Spinning at 2,800 rpm under a robot mower, this part carries three free-swinging blades. Heights count from the flat face of the motor's hub, which it meets from below: the hub is 42 mm across, with a 14 mm spigot and three M4 threads on a 14 mm radius. Each blade is 35 x 18 x 0.6 mm with its hole 7.4 mm from one end, and turns on an M4 shoulder screw with 7 mm of thread, done up to 1 N m and changed by the owner several times a season. The blades run 8 mm below the hub's face, with washers reaching up to 6 mm below it, and must sweep at least 190 mm. The guard stands at a radius of 102 mm, and its ribs hang to 8 mm above the hub's face. Each blade pulls 18 N; the motor's peak is 0.25 N m. Wet grass and stones; 20,000 a year.

The steady loads are small, but stones strike the blades, so I choose glass-filled nylon, which is tough and light and needs no rust protection.

With pivots on a 72 mm radius the tips reach 72 + 27.6 = 99.6 mm, and their corners 100 mm. That cuts 200 mm. A blade that a stone knocks back by 18° carries one corner further out, to 72 + √(27.6² + 9²) = 101 mm, which leaves 1 mm to the guard, less the blade's play on its screw. The disc itself ends at 82 mm.

Owners undo the screws often, and threads cut in plastic would wear out. Each pivot has a boss 12 mm across with a blind 5.6 mm hole for a brass heat-set M4 insert 8.1 mm long. The bosses rise 5 mm above the hub's face, 3 mm short of the guard's ribs.

The 3 mm wall is dished: the centre sits higher than the rim, so the three M4 screw heads under the hub stay above the blades. A lip 5 mm high at the rim and six low ribs stiffen it. A 14.1 mm centre hole on the spigot keeps it running true.

Glass-filled nylon cracks from sharp inside corners under blows, and a cracked boss can throw a blade, so the corners where bosses, ribs and lip meet the wall have a radius of 0.5 mm. More would hardly fit: bosses and lip stand 1.2 mm apart, of which two radii take 1 mm. The ribs end level with the lip's top. Their inner ends are rounded and stand 0.8 mm above the sloping wall, enough for the radius.

The model, in CadQuery:

```python
"""Disc, the right way up. z = 0 is the ground at a cut of 45 mm; the hub's face, from which the brief counts, lies at z = 53."""

import math
import cadquery as cq


def polar(radius, count, start=0, x=0, y=0):
    turns = [math.radians(start + 360 * k / count) for k in range(count)]
    return [(x + radius * math.cos(a), y + radius * math.sin(a)) for a in turns]


WALL = 3
CUT_Z = 45
BLADE_PIVOT_R = 72
BLADE_PIVOTS = polar(BLADE_PIVOT_R, 3, 90)
DISC_R, DISC_Z, DISC_SEAT_Z, DISC_SCREWS = 82, CUT_Z + 2, 53, polar(14, 3, 90)
BLADE_INSERT = (5.6, 8.1)


def lean(height, angle):
    return abs(height) * math.tan(math.radians(angle))


def outline(on, corners):
    """The closed wire round corners (x, y, radius) on a workplane; the first corner is sharp."""
    points = [cq.Vector(c[0], c[1]) for c in corners]
    on = on.moveTo(points[0].x, points[0].y)
    for k in range(1, len(corners)):
        point = points[k]
        if len(corners[k]) == 2:
            on = on.lineTo(point.x, point.y)
            continue
        radius = corners[k][2]
        u = (point - points[k - 1]).normalized()
        v = (points[(k + 1) % len(points)] - point).normalized()
        turn = u.getAngle(v)
        run = radius * math.tan(turn / 2)
        start, end = point - u * run, point + v * run
        middle = point + (v - u).normalized() * (radius / math.cos(turn / 2) - radius)
        on = on.lineTo(start.x, start.y).threePointArc((middle.x, middle.y), (end.x, end.y))
    return on.close()


def rods(points, start, end, d):
    return cq.Workplane("XY", origin=(0, 0, start)).pushPoints(points).circle(d / 2).extrude(end - start)


def rib(a, b, root, tip, thick=1.6):
    """A drafted rib along x from a to b, thick at its tip and rounded in plan at its free end a."""
    body = cq.Workplane("XY", origin=(0, 0, root))
    for grow in (lean(tip - root, 0.6), 0):
        if grow == 0:
            body = body.workplane(offset=tip - root)
        side, radius = thick / 2 + grow, 0.4 * thick + grow
        body = outline(body, [(b + grow, side), (a - grow, side, radius), (a - grow, -side, radius), (b + grow, -side)])
    return body.loft(ruled=True)


def is_sharp(edge, part):
    """Whether two faces of a part meet at an edge in a sharp corner."""
    faces = edge.ancestors(part, "Face").Faces()
    if len(faces) != 2:
        return False
    middle = edge.positionAt(0.5)
    a, b = (face.normalAt(middle) for face in faces)
    return a.cross(b).Length > 0.78


DISC_BOSS_Z = DISC_Z + 11
DISC_RIB_Z = DISC_Z + 5  # level with the lip
DISC_FILLET = 0.5  # where bosses, ribs and lip meet the wall: a sharp corner would crack under a stone's blow

under = DISC_SEAT_Z - WALL
disc = outline(
    cq.Workplane("XZ"),
    [
        (7.05, under),
        (27, under, 10),
        (52, DISC_Z, 10),
        (DISC_R, DISC_Z, 1),
        (DISC_R - 0.1, DISC_Z + 5, 0.8),
        (DISC_R - 2.5, DISC_Z + 5),
        (DISC_R - 2.7, DISC_Z + WALL),
        (52.3, DISC_Z + WALL, 7),
        (27.3, DISC_SEAT_Z, 13),
        (7.05, DISC_SEAT_Z),
    ],
).revolve(360, (0, 0, 0), (0, 1, 0))

# blade bosses, 12 across at the tip and wider toward the root
boss_root = DISC_Z + 1
boss_height = DISC_BOSS_Z - boss_root
for x, y in BLADE_PIVOTS:
    boss = cq.Solid.makeCone(12 / 2 + lean(boss_height, 0.6), 12 / 2, boss_height, cq.Vector(x, y, boss_root))
    disc = disc.union(cq.Workplane(obj=boss))

disc_rib = rib(42, DISC_R - 1.5, DISC_Z + 2, DISC_RIB_Z, 2)
for k in range(6):
    disc = disc.union(disc_rib.rotate((0, 0, 0), (0, 0, 1), 30 + 60 * k))

# the sharp edges below the rib tops, without those of the centre bore
part = disc.val()
disc = (
    disc.edges()
    .filter(lambda e: e.positionAt(0.5).z < DISC_RIB_Z - 0.1)
    .filter(lambda e: math.hypot(e.positionAt(0.5).x, e.positionAt(0.5).y) > 10)
    .filter(lambda e: is_sharp(e, part))
    .fillet(DISC_FILLET)
)

disc = disc.cut(rods(BLADE_PIVOTS, DISC_Z - 1, DISC_Z + BLADE_INSERT[1] + 1, BLADE_INSERT[0]))
disc = disc.cut(rods(DISC_SCREWS, under - 1, DISC_SEAT_Z + 1, 4.5))

result = disc
```
